Two of these seals close the joints of a control that hangs outdoors (IP65, -25 to +40 °C), one on each face of its frame, which makes 60,000 a year. The groove runs 1 to 3.5 mm inside a 309 × 78 mm outline with 16 mm corners; measured from the frame's mid-plane, its floor lies at 1.5 mm along the sides, climbs to 19.4 mm over a round cable collar with 4.9 mm high lugs at one end, and to 13.4 mm over a flat-topped port at the other. A cover's 1.4 mm wide tongue, drawn down by screws 120 mm apart, stops 1.5 mm above that floor all the way round, and the seal must stay in its groove while an installer has the cover off.

The joint leaves its plane twice, and a flat ring cut from sheet would have to stretch to climb over collar and port. The gasket is therefore pressed in rubber to the shape of the groove's floor, in one closed piece.

It is 2 mm high, so the tongue squeezes it by 0.5 mm, or 25%. Rubber changes shape but not volume, so the strip is only 1.6 mm wide: its 1.6 × 2 = 3.2 mm² fit into the 2.5 × 1.5 = 3.75 mm² that remain when the cover is closed. The NBR is soft, 40 Shore A, because the covers must press it evenly between screws 120 mm apart.

Twenty round nubs along the two long sides, at 30 mm pitch, hold it in the open groove. They are 2.7 mm across in a groove of 2.5 mm. They are only 1.5 mm high, the height of the squeezed strip, so the tongue does not have to compress them as well.

The part in CadQuery (millimetres):

```python
"""Gasket."""

from math import cos, radians, tan
import cadquery as cq

LENGTH, WIDTH, BOW, CORNER = 310, 78, 5, 16
WALL = 3
GROOVE = (1, 3.5)
GASKET = (1.4, 3)
WEB = 1.5
SADDLE_GROOVE = 1.6
GASKET_H = 2
SQUEEZE = 0.5
END_INSET, NUB_PITCH, NUBS, NUB_GRIP = 0.5, 30, 10, 0.1
COLLAR_R = 21
LUG_Y = 24
LUG_R = 6.5
SEAT_X = -146
PORT_W = 45
PORT_H = 30
PORT_SLOPE = 4
PORT_BACK = 147.5
PORT_RAMP = (63, 35)  # width and slope of the gasket's way over the port


def bowed(length, width, bow, corner, inset):
    """A rounded rectangle whose ends bow outward."""
    x, y = length / 2 - bow, width / 2
    outline = (
        cq.Workplane("XY")
        .moveTo(x, -y)
        .threePointArc((length / 2, 0), (x, y))
        .lineTo(-x, y)
        .threePointArc((-length / 2, 0), (-x, -y))
        .close()
        .val()
    )
    return outline.fillet2D(corner, outline.Vertices()).offset2D(-inset)[0]


def plan(inset, shorter=0):
    return bowed(LENGTH - 2 * shorter, WIDTH, BOW, CORNER, inset)


def collar_outline(grow=0):
    return cq.Sketch().circle(COLLAR_R + grow).slot(2 * LUG_Y, 2 * (LUG_R + grow)).clean()


def port_outline(grow=0, width=PORT_W, slope=PORT_SLOPE):
    y, z = width / 2 + grow / cos(radians(slope)), PORT_H / 2 + grow
    top = y - z * tan(radians(slope))
    points = [(y, 0), (top, z), (-top, z), (-y, 0), (-top, -z), (top, -z), (y, 0)]
    return cq.Sketch().polygon(points).vertices(">Y or <Y").fillet(max(2.5 + grow, 0.8))


def port_ramps(grow):  # they lead the gasket over the port at a slope that the tongue presses without wiping
    return (
        cq.Workplane("YZ", origin=(PORT_BACK - 2 * WALL, 0, 0))
        .placeSketch(port_outline(grow, *PORT_RAMP))
        .extrude(PORT_H)
    )


def saddle(half, grow):
    """The joint between frame and shells: flat along the band, rising over collar and port."""
    collar = (
        cq.Workplane("YZ", origin=(SEAT_X + WALL, 0, 0))
        .placeSketch(collar_outline(grow))
        .extrude(-WIDTH)
    )
    port = (
        cq.Workplane("YZ", origin=(PORT_BACK - WALL, 0, 0))
        .placeSketch(port_outline(grow))
        .extrude(WIDTH)
    )
    return (
        cq.Workplane("XY")
        .box(2 * LENGTH, 2 * WIDTH, 2 * half)
        .union(collar)
        .union(port)
        .union(port_ramps(grow))
    )


def seal_track(insets, lift):
    """A wall round the outline that starts `lift` above the floor of the gasket groove."""
    return (
        cq.Workplane("XY")
        .newObject([plan(inset, END_INSET) for inset in insets])
        .toPending()
        .extrude(COLLAR_R + SQUEEZE)
        .cut(saddle(WEB + lift, lift - SADDLE_GROOVE))
    )


nubs = (
    cq.Workplane("XY", origin=(0, 0, WEB))
    .rarray(NUB_PITCH, WIDTH - sum(GROOVE), NUBS, 2)
    .circle((GROOVE[1] - GROOVE[0]) / 2 + NUB_GRIP)
    .extrude(GASKET_H - SQUEEZE)
)

gasket = (
    seal_track(GASKET, 0)
    .intersect(saddle(WEB + GASKET_H, GASKET_H - SADDLE_GROOVE))
    .union(nubs)
)

result = gasket
```
